- Four of these link the frame of a sliding van door to a tube along its bottom edge, so that the door's skin presses the sill seal evenly.
- Datum: x = 0 on the skin's inside, positive inward; z = 0 on top of the bottom tube.
- Bottom tube: aluminium, 20 deep from the skin and 40 high, below z = 0.
- Skin: upright to z = 180, then leaning inward by 4.5°; the crease is rounded over 20 to each side.
- Upper tube: aluminium, 20 deep, its underside square to the leaning skin, 65 above the crease.
- The door is drawn shut with 500 N at most; take a quarter on each rib, at the bottom tube's middle.
- 160 a year, outdoors.

The rib has to follow a skin with a 4.5° kink and end square on two tubes. Cut from plate, it gets all of that from one outline, with no bending and no fixture to hold an angle. I take 5052-H32, which welds to the tubes, and cut it by laser.

It is 20 deep like the tubes, so skin and inner faces run through. Across the crease the outline is cut straight from 20 below to 20 above, so no corner pushes into the rounded skin.

The seal's reaction bends it at the upper tube: 125 N x 265 mm = 33 N m. At 12 thick the modulus is 12 x 20² / 6 = 800 mm³, which gives 41 MPa. That is safe even for the metal softened beside the weld, which is why I don't go thinner.

The model, in FreeCAD:

```python
"""Door rib. Follows the skin over the waist, which is the crease, from the bottom tube to the upper tube.

Drawn flat in the van's own measures: X points outward, with the skin's inside at X = 900.85; Y points up, with the top of the bottom tube at Y = 830. The thickness lies about Z = 0.
"""

import math
import FreeCAD as App
import Part
from FreeCAD import Vector

HALF_WIDTH = 905
SKIN = 4
BOND = 0.15
WAIST_Z, LEAN = 1010, 4.5  # the flank is upright below the waist and leans in above it
SQUARE = (40, 40, 3)
HALF_TUBE = SQUARE[0] / 2
SIDE_RAIL_X = HALF_WIDTH - SKIN - BOND - HALF_TUBE
DOOR_TUBE = (40, 20, 5)
DOOR_RAILS = (85, 858)
DOOR_LUG_T = 12
DOOR_FOOT_Z = 810


def sin(degrees):
    return math.sin(math.radians(degrees))


def cos(degrees):
    return math.cos(math.radians(degrees))


def door_point(up, w):
    """A point of the rib, up along the leaning skin from the waist and w outward from its inside."""
    x = HALF_WIDTH - (SKIN + BOND) / cos(LEAN)
    return (x - up * sin(LEAN) + w * cos(LEAN), WAIST_Z + up * cos(LEAN) + w * sin(LEAN))


skin, deep, foot = SIDE_RAIL_X + HALF_TUBE, DOOR_TUBE[1], DOOR_FOOT_Z + DOOR_TUBE[0] / 2
head = DOOR_RAILS[0] - DOOR_TUBE[0] / 2
knee_top, head_out, head_in = (door_point(up, w) for up, w in ((20, 0), (head, 0), (head, -deep)))

points = [(skin - deep, WAIST_Z), (skin - deep, foot), (skin, foot), (skin, WAIST_Z - 20), knee_top, head_out, head_in]
outline = Part.makePolygon([Vector(x, y, -DOOR_LUG_T / 2) for x, y in points + points[:1]])

result = Part.Face(outline).extrude(Vector(0, 0, DOOR_LUG_T))
Part.show(result)
```
